A walking robot's foot tips up and down on this pin, 10,000 of which we need each year.

Measure from the pin's middle. The ankle's cross block is 25 mm wide and has an 8 mm H7 bore right through; the pin must stay fixed in it. An M4 set screw in the block meets the bore at mid-width. On each side a PTFE-lined bush of 8 mm bore sits in the shank's fork, from 12.65 to 20.15 mm out. The fork's outer faces are at 21 mm, and nothing may stand out of them.

The pin goes into the block first. Then one half of the fork is closed over each end.

With the robot on its toes, its weight and the pull of the ankle rods add up to 1.8 kN across the pin, shared by both bushes. The foot swings 80° at every speed from standing to a quick march. Dust gets in; nobody will oil it.

Each bush takes 0.9 kN. Over 8 x 6.75 mm, without the chamfer, that is 17 MPa. The pin is loose enough to slide into the block, so I don't count on the block to clamp it. If the block bears evenly on both sides of the 4.2 mm groove described below, each half pushes back 7.3 mm from the middle and each bush pushes at 16 mm. The pin then bends in the middle with 900 N x 8.7 mm, which at its thinnest, 6.6 mm, gives 277 MPa. Hardened, the steel I choose below bears over 1000. Strength is easy; the surface decides. A dry bush lasts only on a hard, smooth pin that doesn't rust, so I take stainless steel 420, turned, hardened and ground to f7.

It is 40 mm long. That fills the bushes to within 0.15 mm of their outer ends and stays 1 mm inside the fork's faces.

It has no head, because a bush has to pass over either end. Both ends have a 0.6 mm chamfer to find the bore.

In the middle I turn a groove 4.2 mm wide, down to 6.6 mm diameter. The set screw stands in it and holds the pin lengthways. Any burr it raises lies below the ground surface, so the pin still slides out.

The part in build123d (millimetres):

```python
"""Pitch pin."""

from build123d import *

SLIP = 0.02  # clearance of dowels, f7 pins and bonded bearings
PITCH_PIN = 40
PIN_GROOVE = (6.6, 4.2)
ANKLE_PIN = 8
BUSH_D = 10


def section_of(points, plane=Plane.XZ):
    """A closed polygon as a sketch; on Plane.XZ its points are (radius, z)."""
    with BuildSketch(plane) as sketch:
        with BuildLine():
            Polyline(*points, close=True)
        make_face()
    return sketch.sketch


def ring(bore, outside, z0, z1, edge=0.0):
    with BuildPart() as part:
        with BuildSketch(Plane.XY.offset(min(z0, z1))):
            Circle(outside / 2)
            if bore:
                Circle(bore / 2, mode=Mode.SUBTRACT)
        extrude(amount=abs(z1 - z0))
        if edge:
            chamfer(part.edges().filter_by(GeomType.CIRCLE), edge)
    return part.part


def pin_profile(length, head=None):
    """An f7 pin, from its tip; its middle is z = 0."""
    r, end = (ANKLE_PIN - SLIP) / 2, length / 2
    tail = [(r, -end), (head[0] / 2, -end), (head[0] / 2, -end - head[1])] if head else [(r, 0.6 - end), (r - 0.6, -end)]
    return [(r - 0.6, end), (r, end - 0.6), *tail]


length = PITCH_PIN
head = None

profile = pin_profile(length, head)
with BuildPart() as part:
    revolve(section_of([(0, profile[0][1]), *profile, (0, profile[-1][1])]), Axis.Z)
    add(ring(PIN_GROOVE[0], BUSH_D, -PIN_GROOVE[1] / 2, PIN_GROOVE[1] / 2), mode=Mode.SUBTRACT)

result = part.part
```
